A reception robot needs 1,000 decks a year that tie its four frame posts together and carry shoulders, neck and chest screen. With x from the middle and y backward from the base's centre, the posts' heads, 24 mm long in y, have M4 threads at x ±58 and ±71, y −35 and 70; shoulder brackets stand at x ±64, y 45 and 103, a screen bracket with M4 threads at x ±28, y −66 and −40; the body shells screw to it at x ±68, y −61 and x ±45, y 141, 18 mm above its underside. The head's loom is gripped at y 24 by a grommet for a 20 mm hole in 2 mm sheet, and other looms and warm air rise through the middle; a visitor's lean on the head presses each shoulder bracket's front foot down with 250 N and lifts the rear one with 180 N.

The grommet sets 2 mm sheet, and steel S355 lets that thickness carry the load. Laser cutting puts every hole in one flat blank, so posts, shoulders and screen line up whatever the bends do. Four tabs, 18 mm wide, fold up to meet the shells' screws.

The middle is open, 84 x 130 mm, for looms and air. A tongue 30 mm wide reaches in from one side and holds the loom's grommet on the neck's axis.

Beside the opening a strip 46 mm wide is left. Taken as a beam that rests on the posts, it passes (250 × 25 + 180 × 33) / 105 = 116 N to the front post. The worst place is 80 mm behind that, at the shoulder bracket's front foot, where a 5.4 mm hole leaves 40.6 mm: 116 N × 80 mm / 27 mm³ = 340 MPa, barely under the yield strength of 355. The posts' heads stiffen the strip, but how much has to be tested.

Shoulder brackets and shells get 5.4 mm holes for clinch nuts, since their screws come from above or outside. Posts and screen bracket bring their own threads, so 4.5 mm clearance holes do there.

The model, in build123d:

```python
"""Shoulder deck."""

import math
from functools import cache
from build123d import *

SHEET = 2
CLEAR_M4 = 4.5
CLINCH_HOLE = 5.4
TOP_SCREW_Z, FRONT_TAB, REAR_TAB = 545, (68, -61), (45, 141)  # upper shell screws
UPRIGHT_X = 84
UPRIGHT_YS = (-35, 70)
UPRIGHT_SCREWS = (13, 26)
DECK_Z, DECK_W, CLAMP_HOLE = 527, 176, 20
BRACKET_SCREWS = [(x, y) for x in (-28, 28) for y in (-66, -40)]
SHOULDER_Y = 74
CHEEK_X = 80
CHEEK_FOOT = (16, 29)
NECK_Y = 24
Y = Vector(0, 1, 0)
Z = Vector(0, 0, 1)


def pair(x, *rest):
    return [(-x, *rest), (x, *rest)]


def cone(at, way, d, length, draft=0.0):
    """A pin that starts at a point with diameter d and widens by its draft along way."""
    plane = Plane(at, z_dir=way)
    return Solid.make_cone(d / 2, d / 2 + length * math.tan(math.radians(draft)), length, plane) if draft else Solid.make_cylinder(d / 2, length, plane)


def folded(plane, corners, width, t=SHEET):
    """A strip of sheet, centred on the plane, whose middle line runs through the corners; inside radius t."""
    points, sides = [Vector(c) for c in corners], []
    ways = [(b - a).normalized() for a, b in zip(points, points[1:])]
    with BuildPart() as strip:
        with BuildSketch(plane):
            with BuildLine():
                for side in (t / 2, -t / 2):
                    at = start = points[0] + Z.cross(ways[0]) * side
                    for corner, come, go in zip(points[1:], ways, ways[1:]):
                        back = 1.5 * t * math.tan(math.radians(come.get_angle(go)) / 2)
                        into, out = corner - come * back + Z.cross(come) * side, corner + go * back + Z.cross(go) * side
                        Line(at, into)
                        TangentArc(into, out, tangent=come)
                        at = out
                    end = points[-1] + Z.cross(ways[-1]) * side
                    Line(at, end)
                    sides.append((start, end))
                for ends in zip(*sides):
                    Line(*ends)
            make_face()
        extrude(amount=width / 2, both=True)
    return strip.part


UPRIGHT_HOLES = [p for y in UPRIGHT_YS for inward in UPRIGHT_SCREWS for p in pair(UPRIGHT_X - inward, y)]
CHEEK_HOLES = [p for way in (-1, 1) for p in pair(CHEEK_X - CHEEK_FOOT[0], SHOULDER_Y + way * CHEEK_FOOT[1])]


@cache
def make_shoulder_deck():
    m, screw_z = SHEET / 2, TOP_SCREW_Z - DECK_Z
    front, rear = FRONT_TAB[1] + 2 * SHEET + 1, REAR_TAB[1] - 2 * SHEET - 1
    right = [(48, -84), (48, front), (DECK_W / 2, front), (DECK_W / 2, 119), (60, rear)]
    with BuildPart() as deck:
        with BuildSketch() as outline:
            Polygon(*right, *[(-x, y) for x, y in right[::-1]], align=None)
            fillet(outline.vertices(), 4)
            with Locations(*UPRIGHT_HOLES, *BRACKET_SCREWS):
                Circle(CLEAR_M4 / 2, mode=Mode.SUBTRACT)
            with Locations(*CHEEK_HOLES):
                Circle(CLINCH_HOLE / 2, mode=Mode.SUBTRACT)
            with Locations((0, 45)):
                RectangleRounded(84, 130, 16, mode=Mode.SUBTRACT)  # the looms and the warm air pass here
            with Locations((-CLAMP_HOLE, NECK_Y)):
                SlotCenterToCenter(2 * CLAMP_HOLE, CLAMP_HOLE + 10)  # a tongue to the neck's axis, for the grommet of the head's loom
            with Locations((0, NECK_Y)):
                Circle(CLAMP_HOLE / 2, mode=Mode.SUBTRACT)
        extrude(amount=SHEET)
        for x, y in pair(*FRONT_TAB) + pair(*REAR_TAB):  # tabs for the shells
            middle = y - math.copysign(m, y)
            add(folded(Plane.YZ.offset(x), [(0.88 * y, m), (middle, m), (middle, screw_z + 8)], 18))
            add(cone((x, middle - SHEET, screw_z), Y, CLINCH_HOLE, 2 * SHEET), mode=Mode.SUBTRACT)
    return deck.part


result = make_shoulder_deck()
```
